Three wires leave a small servo through a slot in its end wall, and dust and splashes must stay out.

Datum: the wall's inner face, at the case's lower edge. The wall is 5 mm thick. The slot is 5 mm wide, open at the bottom, with its top at 8 mm. The bottom cover closes it from below: its rim, top at 2.0 mm, reaches to 3.8 mm outside the datum. In front of the rim runs the cover's 0.7 mm cord seal, which the slot leaves unsupported; it has to be pressed down there, with its middle about 0.2 mm above the case's edge.

Two wires are 1.4 mm in diameter, at 6.5 mm height and 1 mm to either side of centre. The third is 1.2 mm, central, at 4.3 mm. A circuit board starts 2.0 mm inside the wall. Someone will pull on the lead. Grease is present. 1,500 a year.

The slot has to be filled and the wires gripped by the same piece, so it is moulded in NBR, which stands grease.

The body is 5.8 mm wide for a 5 mm slot, and 0.4 mm oversize at top and bottom too. Closing the cover squeezes it all round and shuts the three holes on their wires. The holes are moulded at wire size by pins in the core.

Inside the wall, a flange 7 mm wide and 1.5 mm thick stops the grommet from being pulled out with the lead. As moulded, it leaves 0.5 mm to the circuit board.

Outside the cover's rim, a nose reaches down to 0.4 mm above the case's edge. It presses on the cord seal where the slot interrupts the case, so the seal line stays closed. The nose ends 4.6 mm from the inner face, 0.4 mm inside the wall's outer surface. That is as moulded: rubber keeps its volume, and above the rim a body of 5.8 x 6.8 mm goes into 5 x 6 mm. Over the rim's 3.8 mm the surplus is 36 mm³, which makes the grommet about 1.4 mm longer, shared between its two ends. Outside, it fills the 0.4 mm and can leave the nose a few tenths of a millimetre proud of the wall. Inside, it can use up the 0.5 mm to the circuit board. The board's top is level with the rim's, so only the lowest 0.4 mm of the flange can touch the board's edge, and there the rubber gives way. The rest swells out above the board, whose first millimetre must stay free of parts there.

The model, in CadQuery:

```python
"""Grommet. The origin lies on the wall's inner face, at the foot of the opening. The nose comes down on the case seal."""

import cadquery as cq

RIM_L = 63.6
RIM_H = 2
SEAM = 0.1  # the cover's shoulder, on which the cord seal lies, stays this far below the case's edge
SEAL_GLAND = 1
OPENING_W, OPENING_H = 5, 8
BAY_FRONT = -28
POWER_WIRE_D = 1.4
PULSE_WIRE_D = 1.2
GROMMET_NOSE, GROMMET_FLANGE, GROMMET_LIP, GROMMET_SQUEEZE = -4.6, 1.5, 1, 0.4  # squeezed all round, so that it closes on the wires
GROMMET_HOLES = [(-1, 6.5, POWER_WIRE_D), (1, 6.5, POWER_WIRE_D), (0, 4.3, PULSE_WIRE_D)]  # y, height in the opening, wire


def grommet_holes():
    holes = cq.Workplane("YZ", origin=(GROMMET_NOSE, 0, 0))
    for y, z, d in GROMMET_HOLES:
        holes = holes.moveTo(y, z).circle(d / 2)
    return holes.extrude(GROMMET_FLANGE - GROMMET_NOSE)


rim, seal = -RIM_L / 2 - BAY_FRONT, SEAL_GLAND / 2 - SEAM
top, floor = OPENING_H + GROMMET_SQUEEZE, RIM_H - GROMMET_SQUEEZE
flange = cq.Workplane("XY", origin=(0, 0, floor)).box(
    GROMMET_FLANGE, OPENING_W + 2 * GROMMET_LIP, top + GROMMET_LIP - floor, centered=(False, True, False)
)
grommet = (
    cq.Workplane("XZ")
    .polyline([(0, floor), (0, top), (GROMMET_NOSE, top), (GROMMET_NOSE, seal), (rim, seal), (rim, floor)])
    .close()
    .extrude(OPENING_W / 2 + GROMMET_SQUEEZE, both=True)
    .union(flange)
    .cut(grommet_holes())
)

result = grommet
```
